This is the pressure housing of a tilting underwater camera: 300 m deep, 3.0 MPa outside, dry inside. It turns about its own long axis. Take the middle of that axis as datum.

Two end caps have spigots 95.9 mm across and 18 long with O-rings; their flanges are 112 across, rest at ±127 mm, and take four M3 screws on a 104 circle, at 45° to the lens's line of sight. The camera chassis, 95 mm across its corners, slides in from one end.

Three flat windows look out square to the axis: 60 mm across at 0 for the lens, which needs a 40 mm opening, and 47 mm across at ±75 for lights. Their frames have M3 screws on squares of 51 and 38 mm. Behind each light window sits a 31 mm LED board with two M3 screws 21 mm apart; it must shed its heat into your part. Thirty a year.

Three flat seats on a round housing suggest welded bosses, but a weld can leak and warps the bores. I make it in one piece from heavy 6061-T6 tube. The lathe leaves a thick middle, from which the bosses and the wall between them are milled. The caps' seats are bored last.

The seats are 96 mm and 21 long. Between them the bore opens to 101, which leaves a 5.5 mm wall. Hoop stress is 2 × 3.0 × 56² / (56² − 50.5²) = 32 MPa. Even three times that at the lens opening stays far below 276.

The boss faces stand 60 mm from the axis, each with a groove for a 2 mm O-ring. The frames' screws lie outside these seals, so their holes are blind, with 7.5 mm of thread. The light ports stop on a 3 mm floor, where the LED boards screw down and lose their heat; a 7 mm hole passes the wires.

The part in CadQuery (millimetres):

```python
"""Camera tube. One piece with its three bosses."""

import math
import cadquery as cq

PORT, STARBOARD = 1, -1
SIDES = (PORT, STARBOARD)
EDGE_BREAK = 0.3  # on cut edges that a hand meets
LEAD = 0.8
PITCH = {2: 0.4, 3: 0.5, 4: 0.7, 5: 0.8, 6: 1, 8: 1.25}  # ISO metric coarse
GLAND = {1.5: (1.15, 2.15), 2: (1.55, 2.65), 2.5: (1.95, 3.3)}  # O-ring cord: depth and width of its groove


def circle_of(radius, count, first=0):
    return [(radius * math.cos(a), radius * math.sin(a)) for a in (math.radians(first + k * 360 / count) for k in range(count))]


CAMERA_R = 56
CAMERA_BORE_R = 48
CAMERA_HALF = 127
CAMERA_RELIEF_R, CAMERA_SEAT_FROM = 50.5, 106  # the wall is thinner between the caps' seats
CAMERA_TUBE = [(r, way * z) for way in (-1, 1) for r, z in
               [(CAMERA_R, CAMERA_HALF - EDGE_BREAK), (CAMERA_R - EDGE_BREAK, CAMERA_HALF),
                (CAMERA_BORE_R + LEAD, CAMERA_HALF), (CAMERA_BORE_R, CAMERA_HALF - LEAD),
                (CAMERA_BORE_R, CAMERA_SEAT_FROM), (CAMERA_RELIEF_R, CAMERA_SEAT_FROM)][::way]]
CAMERA_CAP_SCREWS = circle_of(52, 4, 45)
BOSS_TOP = 60
LIGHT_PORT_Z = 75
LED_SEAT = 53.5
WIRE_WAY_D = 7
BOSS_BLEND, BEZEL_THREAD = 2.5, 7.5  # the bezels' screws stand outside the windows' seals, so their holes are blind
LENS_PORT = dict(corner=30, bulge=34, screws=51, window=60, aperture=53, bore=40, ring=45)
LIGHT_PORT = dict(corner=23.5, bulge=27, screws=38, window=47, aperture=41, bore=32, ring=36)
CAMERA_PORTS = [("Lens", LENS_PORT, 0), ("Light", LIGHT_PORT, LIGHT_PORT_Z), ("Light", LIGHT_PORT, -LIGHT_PORT_Z)]
LED_SCREWS = [(10.5, 0), (-10.5, 0)]


def half_turned(corners):
    return cq.Workplane("XZ").polyline(corners).close().revolve(360, (0, 0, 0), (0, 1, 0))


def tap(spots, d, depth):
    """Blind tapped holes; the tap drill goes three pitches deeper."""
    core, floor = (d - PITCH[d]) / 2, depth + 3 * PITCH[d]
    tip = floor + core * math.tan(math.radians(20))
    hole = half_turned([(0, 0), (d / 2, 0), (d / 2, -depth), (core, -depth), (core, -floor), (0, -tip)])
    return spots.eachpoint(hole.val(), useLocalCoordinates=True)


def port_outline(port):
    """A square with bulged sides."""
    corner, bulge = port["corner"], port["bulge"]
    points = [p for pair in zip(circle_of(bulge, 4), circle_of(corner * math.sqrt(2), 4, 45)) for p in pair]
    return (
        cq.Sketch()
        .polygon(points + points[:1])
        .vertices("not (>X or <X or >Y or <Y)")
        .fillet(3)
        .reset()
        .vertices(">X or <X or >Y or <Y")
        .fillet(corner)
        .reset()
    )


def boss_top(z):
    return cq.Workplane(cq.Plane((-BOSS_TOP, 0, z), (0, 1, 0), (-1, 0, 0)))


def at_boss_foot(edge):
    middle = edge.positionAt(0.5)
    return middle.x < 0 and abs(math.hypot(middle.x, middle.y) - CAMERA_R) < 0.01 and abs(middle.z) < CAMERA_SEAT_FROM


depth, width = GLAND[2]
tube = half_turned(CAMERA_TUBE)
for _, port, z in CAMERA_PORTS:
    tube = tube.union(boss_top(z).placeSketch(port_outline(port)).extrude(-BOSS_TOP / 2))
tube = tube.cut(cq.Workplane("XY").cylinder(2 * CAMERA_SEAT_FROM, CAMERA_RELIEF_R))
tube = tube.edges().filter(at_boss_foot).fillet(BOSS_BLEND)
tube = tube.faces("<X").edges().chamfer(EDGE_BREAK)

for _, port, z in CAMERA_PORTS:
    top = boss_top(z)
    tube = (
        tube
        .cut(top.circle(port["bore"] / 2).extrude(-(BOSS_TOP - LED_SEAT if z else BOSS_TOP)))
        .cut(tap(top.rarray(port["screws"], port["screws"], 2, 2), 3, BEZEL_THREAD))
        .cut(top.circle(port["ring"] / 2 + width).circle(port["ring"] / 2).extrude(-depth))
    )

for side in SIDES:
    seat = boss_top(side * LIGHT_PORT_Z).workplane(offset=LED_SEAT - BOSS_TOP)
    end = cq.Workplane(cq.Plane((0, 0, side * CAMERA_HALF), (1, 0, 0), (0, 0, side)))
    tube = (
        tube
        .cut(seat.circle(WIRE_WAY_D / 2).extrude(-10))
        .cut(seat.pushPoints(LED_SCREWS).circle(3 / 2).extrude(-10))  # M3
        .cut(tap(end.pushPoints(CAMERA_CAP_SCREWS), 3, 8))
    )

result = tube
```
